- Job: one of two long side members of a drone's frame. It holds two 3 mm decks 74 mm apart and carries the shear between them.
- Datum: middle of its length, x along it.
- Corner blocks limit it at x ±750.
- M5 holes in the top deck at x ±40, 130, 198, 266, 308, 373, 438, 504, 546, 602, 662 and 738. The bottom deck has the same, without 130 and 373.
- Locating slots in the bottom deck: 20.3 mm long at x ±85 and ±700, cut to the web's thickness plus 0.3 mm.
- Between x ±121 it also closes a sealed electronics bay.
- Loads: the arms lift each end with 1.5 kN; a hard landing pushes up 2.5 kN at x ±632.
- Outdoors, in rain and fertiliser dust. Weight counts.
- 120 a year.

The web mostly carries shear, so most of its middle can go. I laser-cut it from 10 mm 6061-T6 plate and anodise it. The thickness comes from the edge threads: an M5 leaves 2.5 mm of metal on each side.

A 10 mm upright stands under each outer screw line, so the 15 mm deep threads run down into solid metal. Between the uprights, 5 mm struts cross in an X under 7 mm chords. At 2.5 kN, two struts of 50 mm² share the shear at about 34 MPa. Where the screws are only 42 mm apart, a 30 mm round hole replaces the cross.

The middle stays plain to beyond x ±130, which closes the bay but does not yet seal it: the slots at x ±85 open into it, with a gap of 0.15 mm round each tab. At assembly these slots, the seams along both decks and the 0.2 mm upright seams where the bay's end walls meet the web are filled with polysulphide sealant. Four tabs, 20 mm wide and 2.8 mm deep, locate the web without standing proud of the deck. At 1,499.6 mm long it has 0.2 mm of play at each end.

The part in CadQuery (millimetres):

```python
"""Rail web."""

import cadquery as cq

WEB_H = 74
NODE_X = 810
RAIL_T = 10
WEB_PLAY, CHORD, UPRIGHT, STRUT, TRUSS_R, TRUSS_HOLE = 0.2, 7, 10, 5, 2.5, 30
TAB = (20, 2.8)
RAIL_TABS = (85, 700)
POST_X, LEG_SCREW_X = 632, 30
BRACE_X, HOIST_X, LUG_SCREW_X = 287, 525, 21
RAIL_FITTINGS = [x + side * pitch for x, pitch in ((BRACE_X, LUG_SCREW_X), (HOIST_X, LUG_SCREW_X), (POST_X, LEG_SCREW_X)) for side in (-1, 1)]
RAIL_STATIONS = sorted([130, 198, 373, 438, 738, *RAIL_FITTINGS])
RAIL_BOTTOM_SCREWS = [40, RAIL_STATIONS[1], RAIL_STATIONS[5], RAIL_STATIONS[-1]]
RAIL_TOP_SCREWS = RAIL_BOTTOM_SCREWS[:1] + RAIL_STATIONS  # the top deck is in compression in flight, and would buckle between screws more than 100 apart
NODE_BACK = 60
SIDES = (1, -1)
QUARTERS = [(1, 1), (-1, 1), (-1, -1), (1, -1)]


def four(x, y):
    return [(sx * x, sy * y) for sx, sy in QUARTERS]


def inset(triangle, by):
    sides = [(triangle[k - 1] - triangle[k - 2]).Length for k in range(3)]
    centre = sum((p * s for p, s in zip(triangle, sides)), cq.Vector()) * (1 / sum(sides))
    radius = abs((triangle[1] - triangle[0]).cross(triangle[2] - triangle[0]).z) / sum(sides)
    return [(centre + (p - centre) * (1 - by / radius)).toTuple()[:2] for p in triangle]


def truss(stations, t):
    """Openings between the uprights: four triangles round a cross, or a round hole where the bay is short."""
    triangles = cq.Workplane("XY").workplane(offset=-t / 2)
    short_bays = []
    for a, b in zip(stations, stations[1:]):
        middle = cq.Vector((a + b) / 2, 0, 0)
        if abs(b - a) < 50:
            short_bays.append((middle.x, 0))
            continue
        box = [middle + cq.Vector(x, y, 0) for x, y in four((abs(b - a) - UPRIGHT + STRUT) / 2, WEB_H / 2 - CHORD + STRUT / 2)]
        for k in range(4):
            triangles = triangles.polyline(inset([box[k - 1], box[k], middle], STRUT / 2)).close()
    triangles = triangles.extrude(t).edges("|Z").fillet(TRUSS_R)
    rounds = cq.Workplane("XY").workplane(offset=-t / 2).pushPoints(short_bays).circle(TRUSS_HOLE / 2).extrude(t)
    return triangles, rounds


def edge_taps(d, depth, row, side):
    """Flat-bottomed holes that go in from the top (side 1) or bottom (side -1) edge."""
    places = [(s * x, 0) for x in row for s in SIDES]
    return cq.Workplane("XZ", origin=(0, side * WEB_H / 2, 0)).pushPoints(places).circle(d / 2).extrude(side * depth)


TAP_DEPTH = {3: 13, 4: 14, 5: 15}
length = 2 * (NODE_X - NODE_BACK - WEB_PLAY)
t = RAIL_T
thread = 5

tabs = (
    cq.Workplane("XY")
    .pushPoints([(s * x, -WEB_H / 2 - TAB[1] / 2) for x in RAIL_TABS for s in SIDES])
    .box(*TAB, t)
    .edges("|Z and <Y")
    .chamfer(1)
)
plate = cq.Workplane("XY").box(length, WEB_H, t).union(tabs)

for s in SIDES:
    triangles, rounds = truss([s * x for x in RAIL_STATIONS], t)
    plate = plate.cut(triangles).cut(rounds)

for side, row in ((1, RAIL_TOP_SCREWS), (-1, RAIL_BOTTOM_SCREWS + RAIL_FITTINGS)):
    plate = plate.cut(edge_taps(thread, TAP_DEPTH[thread], row, side))

result = plate
```
